Corner post for a machine's safety fence, at the rear right. A rear panel and two end panels meet here at a right angle.

Heights above the floor, in mm:
- The rear panel has welded M8 nuts against the post's left face at 260, 930 and 1,975.
- The end panels have theirs against its front face at 230, 720, 1,210 and 2,000.
- An angle foot holds the two outer faces with M8 screws, at 118 on the right and 140 at the rear.
- The post starts at 100. With a 5 thick cap the fence ends at 2,090.

It carries about 30 kg of panels. Fitters work from outside the fence, and no screw heads should stand out where panels are fixed. 60 a year, painted, indoors.

I saw this from square steel tube, 40 × 40 × 3 mm and 1,985 mm long. A tube gives flat faces for both panels and hides the fixings inside.

Each panel screw enters through a 15 mm hole in the outer wall, which lets its 14 mm head pass. The head then bears on the inner wall, where the hole is only 9 mm, and pulls the panel's nut against the post. The screws are reached from outside and can be short, and tightening them does not crush the tube.

The ways in from the two directions cross inside. Their heights differ by at least 25 mm, so no screw is in another's way.

A 3 mm wall is too thin for a good M8 thread. The two foot fixings are therefore 11 mm holes for rivet nuts, in the outer walls. All holes are drilled in a jig.

The model, in CadQuery:

```python
"""Rear right post. z = 0 is its lower end, 100 above the floor; +x is to the right, +y to the rear."""

import cadquery as cq

X, Y, Z = (1, 0, 0), (0, 1, 0), (0, 0, 1)

CLEAR = {3: 3.4, 4: 4.5, 5: 5.5, 6: 6.6, 8: 9, 10: 11, 12: 13.5, 16: 17.5, 20: 22}
TUBE_W, TUBE_WALL, TUBE_R = 40, 3, 4.5  # the post's width, wall and outer corner radius
POST_Z0 = 100
FENCE_TOP = 2090
CONNECTOR_T = 5
FOOT_BOLT_Z = (118, 140)
END_LUG_Z, REAR_LUG_Z = (230, 720, 1210, 2000), (260, 930, 1975)
RIVET_NUT, WAY_IN = {6: (9, 12), 8: (11, 14)}, 15  # rivet nuts across and long; hole that a screw's head passes


def rounded_bar(w, h, length, radius):
    return cq.Workplane("XY").box(w, h, length, centered=(True, True, False)).edges("|Z").fillet(radius)


def tube(w, h, length, wall, radius):
    return rounded_bar(w, h, length, radius).cut(
        rounded_bar(w - 2 * wall, h - 2 * wall, length, radius - wall)
    )


half = TUBE_W / 2
part = tube(TUBE_W, TUBE_W, FENCE_TOP - CONNECTOR_T - POST_Z0, TUBE_WALL, TUBE_R)
for out, foot, lugs in zip((X, Y), FOOT_BOLT_Z, (REAR_LUG_Z, END_LUG_Z)):
    # the post's outer face, with local x as the height above the floor
    face = cq.Workplane(cq.Plane(origin=(out[0] * half, out[1] * half, -POST_Z0), xDir=Z, normal=out))
    lug_points = [(z, 0) for z in lugs]
    part = part.copyWorkplane(face).pushPoints([(foot, 0)]).hole(RIVET_NUT[8][0], TUBE_WALL)
    part = part.copyWorkplane(face).pushPoints(lug_points).hole(CLEAR[8], TUBE_W)
    part = part.copyWorkplane(face).pushPoints(lug_points).hole(WAY_IN, TUBE_WALL)

result = part
```
